- Gives a solar drone's wing its shape ahead of an aileron; one every 64 mm.
- Datum: the section's nose, y aft, z up, in mm.
- Section, as tangent arcs from the nose (radius/turn). Upper: 4/40°, 28/24°, 85/13.5°, 400/18.8°, 1550. Lower: 4/52°, 16/25°, 130/10°, 500/5.2°, then straight.
- Spar tube: 26.2 diameter at (90, 8), with 0.5 thick caps reaching 37° either side of its top and bottom.
- Nose strip: a wedge from the surface at y = 3 back to (9.5, 0).
- Stringer: 4 wide, 3 deep, under the shell on top, rear edge at y = 31.
- Leading-edge shell: 0.3 thick, flush, to y = 31 on both sides.
- Hinge strip: front face at y = 162.5.
- Leads pass at about (125, 12).
- Load: 2.5 N of lift at 3 g.
- 48 a year. Every gram counts.

With 2.5 N to carry, handling and gluing set the thickness more than strength does. I take 2 mm spruce with the grain along the chord and cut it on the laser, which makes every notch in the same pass.

The spar hole is 26.4 mm, 0.2 mm over the tube for glue, and opens to 27.4 mm across the caps, so they key the rib against turning. That leaves about 3.3 mm of wood above and below the spar, the thinnest place.

The edge steps in by 0.3 mm as far as y = 31, so the shell lies flush. Notches take the nose strip and the stringer, and the rear end is cut square for the hinge strip.

An 18 mm hole at (125, 9) passes the leads with room to thread them. A 14 mm hole at (54, 7) takes out more wood.

CAD program (build123d, mm):

```python
"""Nose rib."""

import math
from build123d import *

WING_UPPER = [(4, 40), (28, 24), (85, 13.5), (400, 18.8), (1550, 5.45)]  # radius and turn of each arc, from the nose
WING_LOWER = [(4, 52), (16, 25), (130, 10), (500, 5.2)]
RIB_T = 2
NOSE_Y, SHELL_Y, EDGE_Y = 3, 31, 295  # where the ribs start, the leading edge shell ends and a full-length rib ends; this one ends at NOSE_RIB_Y
NOTCH_Y = 9.5  # the nose strip is let into a notch in each rib
SCARF = 20  # length of the glue joint between a rib and its trailing edge
STRINGER_W, STRINGER_H = 4, 3
SHELL_T = 0.3
SPAR_Y = 90
SPAR_Z = 8
SPAR_D = 26.2
CAP_T, CAP_ARC, CAP_ANGLES = 0.5, 34, (20, -20, 160, 200)
GLUE = 0.2  # play across a bonded seat in a cut hole
FRONT_DUCT = (54, 7, 14)
REAR_DUCT = (125, 9, 18)
HINGE_Y = 165
HINGE_GAP = 1
HINGE_SPAR_T = 2


def sin(degrees):
    return math.sin(math.radians(degrees))


def cos(degrees):
    return math.cos(math.radians(degrees))


def tan(degrees):
    return math.tan(math.radians(degrees))


def solve(function, low, high):
    """Where a function that changes sign between low and high is zero."""
    rising = function(high) > function(low)
    for _ in range(50):
        middle = (low + high) / 2
        low, high = (low, middle) if (function(middle) > 0) == rising else (middle, high)
    return middle


class Aerofoil:
    """A section of tangent arcs that run out straight. s is measured round it from the nose, positive over the top."""

    def __init__(self, upper, lower):
        self.arcs = {1: upper, -1: lower}

    def point(self, s, out=0):
        side, y, z, heading, left = 1 if s >= 0 else -1, 0, 0, 90, abs(s)
        for radius, turn in self.arcs[side]:
            turn = min(turn, math.degrees(left / radius))
            y += radius * (sin(heading) - sin(heading - turn))
            z += radius * (cos(heading - turn) - cos(heading))
            heading, left = heading - turn, left - radius * math.radians(turn)
        return y + left * cos(heading) - out * sin(heading), side * (z + left * sin(heading) + out * cos(heading))

    def s(self, y, side=1):
        return side * solve(lambda s: self.point(side * s)[0] - y, 0, 400)

    def at(self, y, side=1, out=0):
        return self.point(self.s(y, side), out)

    def aftward(self, side):
        """The direction in which one side runs out."""
        slope = 90 - sum(turn for _, turn in self.arcs[side])
        return Vector(0, cos(slope), side * sin(slope))

    def stretches(self, s0, s1):
        """Start, end and radius (None where it is straight) of each stretch between s0 and s1."""
        whole = []
        for side, arcs in self.arcs.items():
            s = arcs[0][0] * math.radians(arcs[0][1])
            for radius, turn in arcs[1:]:
                whole.append((*sorted((side * s, side * (s := s + radius * math.radians(turn)))), radius))
            whole.append((*sorted((side * s, side * 400)), None))
        whole.append((max(b for a, b, _ in whole if b < 0), min(a for a, b, _ in whole if a > 0), self.arcs[1][0][0]))
        return sorted((max(a, s0), min(b, s1), radius) for a, b, radius in whole if min(b, s1) - max(a, s0) > 1e-6)

    def edges(self, s0, s1, out=0):
        return [
            Edge.make_three_point_arc(*(self.point(s, out) for s in (a, (a + b) / 2, b))) if radius else Edge.make_line(self.point(a, out), self.point(b, out))
            for a, b, radius in self.stretches(s0, s1)
        ]

    def band(self, s0, s1, inner, outer):
        """The section of a skin that lies on the aerofoil."""
        ends = [Edge.make_line(self.point(s, inner), self.point(s, outer)) for s in (s0, s1)]
        return upright(self.edges(s0, s1, inner) + self.edges(s0, s1, outer) + ends)

    def face(self, front, rear, bevel=0, scarf=0):
        """The aerofoil between two stations; a bevel lays the front edge back underneath, and a scarf undercuts the rear edge."""
        lower_front, lower_rear = self.bevelled(front, bevel), rear - scarf
        ends = [Edge.make_line(self.at(rear), self.at(lower_rear, -1))]
        if not front:
            return upright(self.edges(self.s(lower_rear, -1), self.s(rear)) + ends)
        ends.append(Edge.make_line(self.at(front), self.at(lower_front, -1)))
        return upright(self.edges(self.s(front), self.s(rear)) + self.edges(self.s(lower_rear, -1), self.s(lower_front, -1)) + ends)

    def hollow(self, front, rear, rim):
        """The room inside a rim, between two stations."""
        (a, b), (c, d) = (sorted(self.s(y, side) for y in (front, rear)) for side in (1, -1))
        ends = [Edge.make_line(self.point(s, -rim), self.point(t, -rim)) for s, t in ((a, d), (b, c))]
        return upright(self.edges(a, b, -rim) + self.edges(c, d, -rim) + ends)

    def bevelled(self, y, bevel):
        """Where a face that starts on top at y and leans back by bevel meets the underside."""
        return solve(lambda low: low - y - (self.at(y)[1] - self.at(low, -1)[1]) * tan(bevel), y - 1, y + 30) if bevel else y

    def corners(self, front, rear, bevel=0):
        """The section of a strip that fills the aerofoil between two stations."""
        return [self.at(front), self.at(self.bevelled(front, bevel), -1), self.at(self.bevelled(rear, bevel), -1), self.at(rear)]

    def trailing(self, front, chord):
        """The section of a trailing edge, scarfed to the ribs."""
        return [self.at(front), self.at(front - SCARF, -1), self.at(chord, -1), self.at(chord)]

    def nose(self, rear, out=0):
        """The section of a nose strip: six corners inside the aerofoil."""
        stations = (rear, 0.3 * rear, 0.03 * rear)
        return [self.at(y, 1, out) for y in stations] + [self.at(y, -1, out) for y in stations[::-1]]

    def rebate(self, top, under, depth):
        """The room of a leading edge shell that lies flush, and of all that is outside it."""
        return self.band(self.s(under, -1), self.s(top), -depth, 1)


def upright(edges):
    """The face inside a ring of edges, looking along +z."""
    face = Face(Wire(edges))
    return face if face.normal_at().Z > 0 else -face


WING = Aerofoil(WING_UPPER, WING_LOWER)
STRINGER_EDGES = [WING.at(y, 1, -SHELL_T) for y in (SHELL_Y, SHELL_Y - STRINGER_W)]
STRINGER = STRINGER_EDGES + [(y, z - STRINGER_H) for y, z in STRINGER_EDGES[::-1]]
NOSE_STRIP = [(NOTCH_Y, 0), *(WING.at(y, side, -SHELL_T) for y, side in ((NOSE_Y, 1), (NOSE_Y / 4, 1), (0, 1), (NOSE_Y / 4, -1), (NOSE_Y, -1)))]
FIXED_Y = HINGE_Y - HINGE_GAP / 2
NOSE_RIB_Y = FIXED_Y - HINGE_SPAR_T


def rib_outline(rear=EDGE_Y, ducts=(FRONT_DUCT, REAR_DUCT), holes=(), windows=(), slots=()):
    """A wing rib, rebated for the shell, notched for its strips and keyed on the spar's caps. Holes are (y, z, d), windows and slots (y, z, length, height)."""
    cap_reach = max(CAP_ANGLES[:2]) + CAP_ARC / 2 + 1
    with BuildSketch() as outline:
        add(WING.face(NOSE_Y, rear, scarf=SCARF if rear == EDGE_Y else 0))
        add(WING.rebate(SHELL_Y, SHELL_Y, SHELL_T), mode=Mode.SUBTRACT)
        Polygon(*NOSE_STRIP[:2], WING.at(NOSE_Y, 1, 1), (0, 0), WING.at(NOSE_Y, -1, 1), NOSE_STRIP[-1], align=None, mode=Mode.SUBTRACT)
        Polygon(*[(y, z + 1) for y, z in STRINGER[:2]], *STRINGER[2:], align=None, mode=Mode.SUBTRACT)
        with Locations((SPAR_Y, SPAR_Z)):
            Circle(SPAR_D / 2 + GLUE / 2, mode=Mode.SUBTRACT)
            add(cap_notches(cap_reach), mode=Mode.SUBTRACT)
        for y, z, d in (*ducts, *holes):
            with Locations((y, z)):
                Circle(d / 2, mode=Mode.SUBTRACT)
        for y, z, length, height in windows:
            with Locations((y, z)):
                Rectangle(length, height, mode=Mode.SUBTRACT)
        for y, z, length, height in slots:
            with Locations((y, z)):
                SlotOverall(length, height, mode=Mode.SUBTRACT)
    return outline.sketch


def cap_notches(reach):
    radius = SPAR_D / 2 + CAP_T + GLUE / 2
    with BuildSketch() as notches:
        Circle(radius)
        Rectangle(2 * radius * sin(reach), 4 * radius, mode=Mode.INTERSECT)
    return notches.sketch


def point(frame, *xyz):
    return (frame * Pos(*xyz)).position


def heading(frame, way):
    return point(frame, way) - frame.position


sketch = rib_outline(NOSE_RIB_Y)
thickness = RIB_T

with BuildPart() as piece:
    extrude(Plane.YZ * sketch, amount=thickness / 2, both=True)

result = piece.part
```
